- Job: closes the front edge of a transfer cart's deck and carries a warning lamp and an obstacle sensor.
- Datum: deck top and cart centreline; the front face lies 1,000 mm from the cart's middle.
- Deck plate: 8 mm thick, ends 955 mm from the middle, top flush with this part.
- Corner posts: 45 mm outside radius, starting 955 mm each side of the centreline.
- Frame webs behind end 995 mm from the middle.
- Cover sheet below: top edge 87 mm under the deck top.
- Lamp: M16 stud, 187 mm right, 50 mm down.
- Sensor bracket, 4 mm thick: two M4 × 8 screws, 278 and 302 mm left, 44 mm down.
- Sensor cable: grommet for a 9 mm hole, 236 mm left, 40 mm down.
- Indoors; knocks from passing trucks.
- 100 a year.

The part has to turn the deck's edge downward and give the lamp and sensor a flat face. I fold it from one 5 mm S235 sheet, 1,910 mm long, so it just fills the 5 mm between the frame webs and the front face.

The top leg is 45 mm wide and meets the deck plate in a straight seam, in line with the start of the corner radius. The other leg hangs 85 mm, which leaves a 2 mm gap above the cover sheet. The fold has a 5 mm inside radius, so the edge that people and loads touch is rounded to 10 mm.

The lamp gets a 16.5 mm hole and the grommet a 9 mm one. The two sensor holes are tapped M4: past the 4 mm bracket, the screws have 4 mm left, and the 5 mm wall holds all of it. The sensor bracket then needs no nuts behind the band.

The model, in build123d:

```python
"""Front band."""

from build123d import *

HALF = 1000
DECK_Z = 450
CORNER_R = 45
FLAT = HALF - CORNER_R
BAND_Z, BAND_T = 365, 5
BAND_LINE = [(-CORNER_R, -BAND_T / 2), (-BAND_T / 2, -BAND_T / 2), (-BAND_T / 2, BAND_Z - DECK_Z)]
LAMP_X = 187
LAMP_Z = 400
SENSOR_X = -290
SENSOR_Z = 410
BRACKET_SCREWS = (-12, 12)
BRACKET_SCREW_Z = SENSOR_Z - 4
GROMMET_X, GROMMET_D = -236, 9


def folded(line, t, radius, length):
    """Sheet folded along y; line is the middle of its thickness in x and z."""
    with BuildPart() as p:
        with BuildSketch(Plane.XZ):
            with BuildLine():
                FilletPolyline(*line, radius=radius + t / 2)
            trace(line_width=t)
        extrude(amount=length / 2, both=True)
    return p.part


def make_side_band():
    return folded(BAND_LINE, BAND_T, BAND_T, 2 * FLAT)


with BuildPart() as p:
    add(make_side_band())
    with BuildSketch(Plane.YZ):
        with Locations((LAMP_X, LAMP_Z - DECK_Z)):
            Circle(16.5 / 2)
        with Locations((GROMMET_X, SENSOR_Z - DECK_Z)):
            Circle(GROMMET_D / 2)
        with Locations(*[(SENSOR_X + u, BRACKET_SCREW_Z - DECK_Z) for u in BRACKET_SCREWS]):
            Circle(4 / 2)
    extrude(amount=-BAND_T, mode=Mode.SUBTRACT)

result = p.part
```
